- Holds the fixed stop that ends a frame door's swing at 70°.
- Datum: the hinge's upright axis, seen from above, with x toward the post. The post's face stands at x = 12.5 mm and runs from y = -12.5 to 57.5 mm.
- An M8 stop screw stands 60 mm from the axis at 168° from x. It points down into a slot in the door's lug, 6.5 mm below the bracket.
- The hinge bolt's 18 mm head rises 1.5 mm above the bracket's underside.
- Someone may push the open door with 100 N at its far edge, 518 mm from the hinge. Either stop may have to take it alone.
- Outdoors, within reach of hands; 20 a year.

A push of 100 N at 518 mm becomes 860 N at the 60 mm stop radius. It acts level, but on the screw about 12 mm below the plate's middle, so it bends the plate in its own plane and also twists it by about 10 N m. At 8 mm thickness that twist turns the screw by less than half a degree, so a flat laser-cut piece is stiff enough without folds or ribs.

I choose 8 mm 6061-T6, mainly to give the M8 screw a full diameter of thread. The root spans the post's whole 70 mm width, so the weld reaches both of its corners. From there the outline narrows toward the screw.

A 19 mm hole clears the bolt's head. At that hole 860 N × 59 mm gives about 23 MPa, and the twist adds about 13 MPa of shear, against a yield of some 110 MPa beside the weld. The hole and the M8 thread are finished after welding, when the hinge's true axis is known. The free corners have an 8 mm radius, and the blank is tumbled before it is welded.

CAD program (CadQuery, mm):

```python
"""Stop bracket. Spans the post's whole width and holds the door's stop screw; the hinge's axis is the origin."""

import math
import cadquery as cq

POST_D = 70
HEAVY_PLATE = 8
SHOULDER = {8: (6, 11, 4.6, 2.6, 13, 5.5), 12: (10, 16, 7.9, 3, 18, 8)}  # ISO 7379: thread and length, neck, head
BARREL_D = 25
HINGE_D = BARREL_D / 2
PIN_D = 12
LUG_R = 12
STOP_R = 60
STOP_ANGLE = 168


def sin(angle):
    return math.sin(math.radians(angle))


def cos(angle):
    return math.cos(math.radians(angle))


def polar(r, angle):
    return r * cos(angle), r * sin(angle)


x, y = polar(STOP_R, STOP_ANGLE)
bracket = (
    cq.Workplane("XY")
    .polyline([(HINGE_D, -HINGE_D), (HINGE_D, POST_D - HINGE_D), (x - 10, y + 8), (x - 10, y - 11), (-LUG_R, -HINGE_D)])
    .close()
    .extrude(HEAVY_PLATE)
    .edges("|Z")
    .edges("not >X")
    .fillet(8)
    .faces(">Z")
    .workplane(origin=(0, 0, 0))
    .pushPoints([(0, 0)])
    .hole(SHOULDER[PIN_D][4] + 1)
    .pushPoints([(x, y)])
    .hole(8)
)

result = bracket
```
